In a servo's gearbox the fastest wheel turns at 4,480 rpm and reverses with every steering correction.
- It is driven by a nine-tooth pinion, module 0.3, profile shift +0.4, at 8.4 mm centres. The motor is located by its pilot in a moulded hole, so this distance is the least certain in the train.
- It must carry a hardened 12-tooth pinion (module 0.3, shift +0.35), whose teeth run on as a stub 3.7 mm across and 1.05 long. The two must never slip.
- There is 1.6 mm between the deck below and the next wheel above.
- The output shaft, 5.84 mm across here, stands 10.4 mm from the wheel's axis.
- Torque at stall is 0.032 N m.
- Yearly need: 30,000.

Low inertia matters most at this speed, and the load is small: 0.032 / 0.00705 = 4.5 N at the teeth. 7075 aluminium carries that at about a third of steel's weight.

The centres and the pinion fix 47 teeth. A profile shift of -0.4 balances the pinion's, and the tips come to 14.46 mm, which clears the output shaft by 0.25. The teeth are thinned by 0.08 mm for backlash, because the motor's place can vary. The wheel is 1 mm thick and fits the gap with room above and below.

The bore is broached to the stub's own tooth form, so torque passes through teeth and not by friction. A press of 0.015 mm keeps the wheel in place, and a countersink 3.9 mm wide leads the stub in. Blanks are parted from bar, broached, then hobbed on that bore, so that the teeth run true to it.

The model, in CadQuery:

```python
"""First wheel."""

from math import acos, cos, degrees, pi, radians, sin, tan
import cadquery as cq


class Teeth:
    def __init__(self, count, module, shift, backlash=0.015):
        self.count = count
        self.module = module
        self.shift = shift
        self.backlash = backlash  # taken off each tooth

    @property
    def pitch_r(self):
        return self.module * self.count / 2

    @property
    def base_r(self):
        return self.pitch_r * cos(radians(PRESSURE_ANGLE))

    @property
    def tip_r(self):
        return self.pitch_r + self.module * (1 + self.shift)

    @property
    def root_r(self):
        return self.pitch_r - self.module * (1.25 - self.shift)


PRESSURE_ANGLE = 20
WHEEL_1 = Teeth(47, 0.3, -0.4, 0.08)
PINION_1 = Teeth(12, 0.3, 0.35)
WHEEL_1_Z = (24.3, 25.3)
STUB_TOOTH, STUB_CLEAR, STUB_PRESS = 1.1, 0.4, 0.015  # a stub's tooth height and root clearance in modules, and its press
STUB_MOUTH = 0.2


def span(heights):
    return heights[1] - heights[0]


def polar(r, angle):
    return r * cos(radians(angle)), r * sin(radians(angle))


def half_tooth(teeth, r):
    """Half the angle that an involute tooth takes at radius r, in degrees."""
    alpha = radians(PRESSURE_ANGLE)
    at_r = acos(min(1, teeth.base_r / r))
    thickness = teeth.module * (pi / 2 + 2 * teeth.shift * tan(alpha)) - teeth.backlash
    return degrees(thickness / (2 * teeth.pitch_r) + tan(alpha) - alpha - tan(at_r) + at_r)


def flank(teeth, inner, outer):
    """Radius and half angle along a flank: straight up to the base circle, then involute."""
    radii = [inner] + [teeth.base_r + (outer - teeth.base_r) * k / 6 for k in range(7)]
    return [(r, half_tooth(teeth, r)) for r in radii]


def toothed(teeth, inner=None, outer=None):
    """The outline of a spur gear with a tooth on +X, or of what lies between two radii of its teeth."""
    inner, outer, pitch = inner or teeth.root_r, outer or teeth.tip_r, 360 / teeth.count
    side = flank(teeth, inner, outer)
    outline = cq.Workplane("XY")
    for k in range(teeth.count):
        middle = k * pitch
        rise = [polar(r, middle - half) for r, half in side]
        fall = [polar(r, middle + half) for r, half in reversed(side)]
        outline = (
            outline.spline(rise)
            .threePointArc(polar(outer, middle), fall[0])
            .spline(fall)
            .threePointArc(polar(inner, middle + pitch / 2), polar(inner, middle + pitch - side[0][1]))
        )
    return outline.close()


def stub_d(pinion):
    """A pinion's teeth run on, turned down to this diameter, as the spline that carries its wheel."""
    return round(2 * (pinion.root_r + STUB_TOOTH * pinion.module), 1)


def stub_hole(pinion):
    """The radii between which the wheel's bore is broached to the pinion's teeth."""
    return round(2 * (pinion.root_r + STUB_CLEAR * pinion.module), 1) / 2, (stub_d(pinion) - STUB_PRESS) / 2


def stub_mouth(pinion):
    """The countersink that leads the stub into its wheel."""
    return stub_d(pinion) + STUB_MOUTH


def cut_stub_bore(gear, pinion, top):
    """The wheel with the toothed bore and its countersink cut."""
    mouth_r = stub_mouth(pinion) / 2
    countersink = cq.Workplane(obj=cq.Solid.makeCone(mouth_r - 1, mouth_r, 1, pnt=cq.Vector(0, 0, top - 1)))
    bore = toothed(pinion, *stub_hole(pinion)).extrude(top)
    return gear.cut(countersink).cut(bore)


wheel = WHEEL_1
pinion = PINION_1
width = span(WHEEL_1_Z)

gear = toothed(wheel).extrude(width)
result = cut_stub_bore(gear, pinion, width)
```
